The camera at a drone's nose is held between two brackets. This is the left one. Sizes are in mm from the axis of its post, at the lower deck's face.

- The post is 6 in diameter and 28 high, between two decks. The deck screws must clamp the post, never the bracket.
- The camera's pivot lies 13 forward and 12.5 up. Its left side is 6 inward of the post's axis.
- The camera body is 14 square and reaches from 5 behind the pivot to 4 ahead.
- An M2x6 screw, with a head 3.8 across, enters the camera's side by up to 3.5.
- The pilot tilts the camera by hand from 0 to 40 degrees up. It must stop at both ends and stay where it is put.
- The camera weighs 5 g; crashes are the real load.
- 3,000 a year.

A tough, odd-shaped bracket at 3,000 a year suits moulding, in impact-modified PA6: it survives knocks, yet is stiff enough for a stop.

A sleeve slides over the post. It is 27.6 mm high, 0.4 less than the post, so the decks can't squeeze it. Three ribs inside, at 5.9 mm, crush slightly and grip. They allow for moulding tolerance better than a plain tight bore.

At a height of 8 mm the wall beside the camera stands 0.04 mm into the camera's space, so it bears on the side before the screw is tight. About 3 mm of plastic under the screw's head leaves 3 mm of thread in the camera.

Behind the camera a 2 mm ledge has two faces, one upright and one leaning at 40 degrees. The camera's back rests on one at each end of travel. Outer walls have 1 degree of draft from a parting line at 8 mm, and two cored holes from below keep the thick part from sinking.

The part in CadQuery (millimetres):

```python
"""Left cheek."""

import math
import cadquery as cq

M2_CLEAR = 2.4
LEAD_IN = 0.3
DECK_GAP = 28
STANDOFF_D = 6
NOSE_POST = (106, 13)
EAR_R = 4.5
CAMERA_X = 119
CAMERA_Z = 12.5
TILT_MAX = 40
CAMERA_W = 14
CAMERA_BACK = 5
DRAFT, BORE_DRAFT = 1, 0.5  # degrees: of the walls and cored holes, and of the sleeve's bore
SLEEVE_BORE, SLEEVE_H = STANDOFF_D + 0.05, DECK_GAP - 0.4  # the deck screws clamp the standoffs, never the plastic
RIBS, RIB_R, RIB_BORE, RIB_RAMP = 3, 0.4, STANDOFF_D - 0.1, 1.5  # crush ribs grip the standoff over its whole length
CHEEK_L, CHEEK_NOSE_Y, CHEEK_CHIN, CHEEK_BROW, CHEEK_HEEL, CHEEK_WALL = 20, 10.5, 6, 23, 4, 3
CHEEK_R, HEAD_ROOM, LEDGE, CHEEK_FLARE = 2.5, 4.4, 2, 25
CHEEK_PARTING, CHEEK_PINCH = 8, 0.04  # the cheeks bear on the camera's sides before its screws are tight
CHEEK_CORES = [((7, -1.4), 3.6, 24), ((12, -3), 3.6, 9)]  # place, diameter, height: they hollow the thick part from below
CHEEK_STEP_Z, CHEEK_STEP = 15, 1.5  # above the pivot the inner face steps back, to keep the wall even


def rounded_outline(corners):
    """A face through corners (x, y, radius)."""
    points = [corner[:2] for corner in corners]
    outline = cq.Sketch().polygon(points + points[:1])
    for x, y, radius in corners:
        if radius:
            outline = outline.vertices(cq.selectors.NearestToPointSelector((x, y, 0))).fillet(radius).reset()
    return outline


def turned(points):
    """A round piece, through points (radius, height) of its half section."""
    return cq.Workplane("XZ").polyline(points).close().revolve(360, (0, 0, 0), (0, 1, 0))


def lean(height, draft=DRAFT):
    """How far a drafted wall falls back over a height."""
    return height * math.tan(math.radians(draft))


def sleeve_room():
    """The bore of a sleeve: two core pins that meet at its waist, and crush ribs with a ramp at each end."""
    waist = SLEEVE_BORE / 2
    mouth = waist + lean(SLEEVE_H / 2, BORE_DRAFT)
    ramp = [(0, 0), (mouth + LEAD_IN, 0), (mouth - 0.1, LEAD_IN), (RIB_BORE / 2 - 0.1, RIB_RAMP)]
    ribs = cq.Workplane().polarArray(RIB_BORE / 2 + RIB_R, 0, 360, RIBS).circle(RIB_R).extrude(SLEEVE_H)
    return (
        turned([(0, 0), (mouth, 0), (waist, SLEEVE_H / 2), (mouth, SLEEVE_H), (0, SLEEVE_H)])
        .cut(ribs)
        .union(turned(ramp + [(r, SLEEVE_H - z) for r, z in reversed(ramp)]))
    )


def drafted(plan, parting):
    """A plan that runs the height of a sleeve, drafted both ways from the parting."""
    widest = cq.Workplane(origin=(0, 0, parting)).placeSketch(plan)
    return widest.extrude(SLEEVE_H - parting, taper=DRAFT).union(widest.extrude(-parting, taper=DRAFT))


def through(plane, outline, reach):
    """An outline that runs to a reach on both sides of a plane."""
    return cq.Workplane(plane).workplane(offset=-reach).placeSketch(outline).extrude(2 * reach)


def cheek_pivot():
    """The seat of the camera screw's head, with Z outward."""
    origin = (CAMERA_X - NOSE_POST[0], CAMERA_W / 2 + CHEEK_WALL - NOSE_POST[1], CAMERA_Z)
    return cq.Plane(origin=origin, xDir=(1, 0, 0), normal=(0, 1, 0))


inner, outer = CAMERA_W / 2 - CHEEK_PINCH - NOSE_POST[1], CHEEK_NOSE_Y - NOSE_POST[1]
flank = math.atan2(outer, CHEEK_L) + math.acos(EAR_R / math.hypot(CHEEK_L, outer))
flare, nose = math.radians(CHEEK_FLARE), CHEEK_L + CHEEK_R
heel, shoulder = (-EAR_R * math.sin(flare), -EAR_R * math.cos(flare)), (EAR_R * math.cos(flank), EAR_R * math.sin(flank))
plan = (
    cq.Sketch()
    .segment(heel, (heel[0] + (heel[1] - inner) / math.tan(flare), inner))
    .segment((nose, inner))
    .segment((nose, outer - CHEEK_R / math.tan(flank)))
    .segment(shoulder)
    .arc(shoulder, (-EAR_R, 0), heel)
    .assemble()
)
profile = [(-EAR_R - 1, 0, 0), (CHEEK_HEEL, 0, 0), (CHEEK_L, CHEEK_CHIN, CHEEK_R), (CHEEK_L - lean(CHEEK_BROW - CHEEK_CHIN), CHEEK_BROW, CHEEK_R),
           (CHEEK_L / 2, SLEEVE_H, 15), (-EAR_R - 1, SLEEVE_H, 0)]
back, tilt = CAMERA_X - CAMERA_BACK - NOSE_POST[0], math.radians(TILT_MAX)
knee = CAMERA_Z - CAMERA_BACK * math.tan(tilt / 2)
ledge_plan = [(0, inner + LEDGE, 0), (EAR_R, inner - LEDGE, 0), (back, inner - LEDGE, 0), (back, inner + LEDGE, 0)]
ledge_side = [(0, 0, 0), (back + knee * math.tan(tilt), 0, 0), (0, knee + back / math.tan(tilt), 0)]
step = [(inner - LEDGE, CHEEK_STEP_Z, 0), (inner, CHEEK_STEP_Z, 0), (inner + CHEEK_STEP, CHEEK_STEP_Z + CHEEK_STEP, 1),
        (inner + CHEEK_STEP + lean(SLEEVE_H - CHEEK_STEP_Z), SLEEVE_H + CHEEK_STEP, 0), (inner - LEDGE, SLEEVE_H + CHEEK_STEP, 0)]
part = (
    drafted(rounded_outline(ledge_plan), CHEEK_PARTING)
    .intersect(through("XZ", rounded_outline(ledge_side), CHEEK_L))
    .union(drafted(plan, CHEEK_PARTING))
    .intersect(through("XZ", rounded_outline(profile), CHEEK_L))
    .cut(through("YZ", rounded_outline(step), nose))
    .cut(sleeve_room())
)
for place, diameter, height in CHEEK_CORES:
    part = part.cut(cq.Workplane().center(*place).circle(diameter / 2).extrude(height, taper=DRAFT))
part = part.cut(cq.Workplane(cheek_pivot()).circle(HEAD_ROOM / 2).extrude(2 * EAR_R, taper=-DRAFT))
part = part.cut(cq.Workplane(cheek_pivot()).circle(M2_CLEAR / 2).extrude(-2 * EAR_R))

result = part
```
